We need the outer skirt of a twist-off cap for a car charging inlet. It sheds rain past the inlet's collar and guides the cap on when the user is 2 mm off centre.

Heights count from the ledge on the cap's dish where your part sits. The dish is PC-ABS V0. Its ledge runs from 74 to 76.1 mm diameter, with a 0.3 mm pointed ridge at 75.2 mm. Inside the ledge, a 74 mm spigot rises 2.5 mm to the cap's front face.

The collar's top is 0.8 mm below the ledge, 84 mm across with a 0.5 mm chamfer; it widens to 84.4 mm at its foot. The cap turns on it and gives inward by up to 0.65 mm. Panel screw heads come up to 13.7 mm below the ledge and in to 43.2 mm radius.

The user grips the dish, not the skirt. Outdoor use; 20,000 a year.

The ridge on the ledge is an energy director, so the joint is an ultrasonic weld, and the rim takes the dish's own material, PC-ABS V0. It is injection moulded, parted at the skirt's open edge.

A 2.5 mm thick ring slips over the spigot with 0.1 mm radial clearance and ends level with the cap's face. From it the skirt drops 9 mm below the ledge. That overlaps the collar by about 8 mm and still leaves over 4 mm to the screw heads, more than the cap's inward give.

Inside, the skirt clears the collar by 0.4 to 0.5 mm all round. A 1.2 mm chamfer opens its mouth to 43.8 mm radius. The collar's chamfered top starts at 41.5 mm, so the cap still finds its way when 2.3 mm aside. The outside is 90 mm across, which leaves a wall of about 2.4 mm, close to the ring's thickness.

The part in FreeCAD (millimetres):

```python
"""Cap rim. The dish's ledge, from which the brief counts heights, is at z = 20.5 (WELD_Z); the cap's front face is up."""

import math

import FreeCAD as App
import Part
from FreeCAD import Vector

WALL = 2.5
CAP_R, CAP_BACK_Z, CAP_FRONT_Z = 45, 11.5, 23
WELD_R = 37
RIM_LEAD = 1.2
WELD_Z = CAP_FRONT_Z - WALL


def outline(corners):
    """A face from corners (u, v), or (u, v, radius) where they are rounded."""
    points = [Vector(corner[0], 0, corner[1]) for corner in corners]
    bends = []  # where the outline enters, rounds and leaves each corner
    for i, corner in enumerate(corners):
        point = points[i]
        if len(corner) == 2:
            bends.append((point, point, point))
            continue
        radius = corner[2]
        back = (points[i - 1] - point).normalize()
        ahead = (points[(i + 1) % len(points)] - point).normalize()
        half = back.getAngle(ahead) / 2
        length = radius / math.tan(half)
        middle = point + (back + ahead).normalize() * (radius / math.sin(half) - radius)
        bends.append((point + back * length, middle, point + ahead * length))
    edges = []
    for i, (enter, middle, leave) in enumerate(bends):
        edges.append(Part.LineSegment(bends[i - 1][2], enter).toShape())
        if len(corners[i]) == 3:
            edges.append(Part.Arc(enter, middle, leave).toShape())
    return Part.Face(Part.Wire(edges))


def turned(corners):
    """Revolves an outline in (r, z) about z."""
    return outline(corners).revolve(Vector(0, 0, 0), Vector(0, 0, 1), 360)


rim = turned([(WELD_R + 0.1, WELD_Z), (CAP_R - WALL - 0.1, WELD_Z, 0.8), (CAP_R - WALL + 0.1, CAP_BACK_Z + RIM_LEAD),
              (CAP_R - WALL + 0.1 + RIM_LEAD, CAP_BACK_Z), (CAP_R, CAP_BACK_Z), (CAP_R - 0.2, CAP_FRONT_Z, 1.2), (WELD_R + 0.1, CAP_FRONT_Z, 0.4)])

result = rim
Part.show(result)
```
